A board that carries the leads has to press on the top of each transformer coil. Design the piece that passes the force on at the coil's centre line.

Measure y forwards from the coil's axis and z up from its top. The coil offers a bearing block 26 mm wide (x = ±13), from y = 62 to 92. The board's underside is at z = 3, and it reaches from y = 61 to 90. Other packing starts at x = ±14. An earthed steel stud comes down through the board at x = 0, y = 71 and ends at z = 4.

The force is 670 N, and in the worst case all of it goes through this piece. Air must still leave the coil at both sides. It has to insulate, and bear a varnish oven at up to 170 °C. One a coil, three coils: 1,800 a year.

This is a plain pressure pad, 26 x 24 mm and 3 mm high. The height fills the space between coil and board. The width equals that of the bearing block below, so the force goes straight down, and 1 mm is left to the packing at each side. The coil's top stays open for air beyond that.

From y = 65 to 89 the pad lies wholly under the board and wholly on the block. It needs no hole, because the stud ends 1 mm above it; solid material there also keeps the earthed stud away from the winding.

The pressure is 670 / (26 × 24) = 1.1 MPa, which is little for pultruded glass fibre. That material also keeps its height in the oven, so the coil stays pressed. Pieces are sawn from bar, and the varnish fixes them.

The part in FreeCAD (millimetres):

```python
"""Upper block. The origin is the middle of its underside, at x = 0, y = 77, z = 0 from the coil's datum."""

import FreeCAD as App
import Part
from FreeCAD import Vector

FRONT, REAR = SIDES = (-1, 1)
LIMB = 65  # width of limbs and lower yoke, for 1.67 T
CORE_Z = 4
WINDOW_Z = CORE_Z + LIMB
END_BOARD_T = 2
COIL_Z, COIL_H = WINDOW_Z + END_BOARD_T, 162
COIL_TOP = COIL_Z + COIL_H
BOARD_TOP = 241
BOARD_T = {FRONT: 5, REAR: BOARD_TOP - COIL_TOP}  # the rear board is thicker, as it lies straight on the coil without a pad
BOARD_Z = {s: BOARD_TOP - BOARD_T[s] for s in SIDES}
BLOCK_W = 26
UPPER_BLOCK_L = 24
w = BLOCK_W
d = UPPER_BLOCK_L
h = BOARD_Z[FRONT] - COIL_TOP

result = Part.makeBox(w, d, h, Vector(-w / 2, -d / 2, 0))
Part.show(result)
```
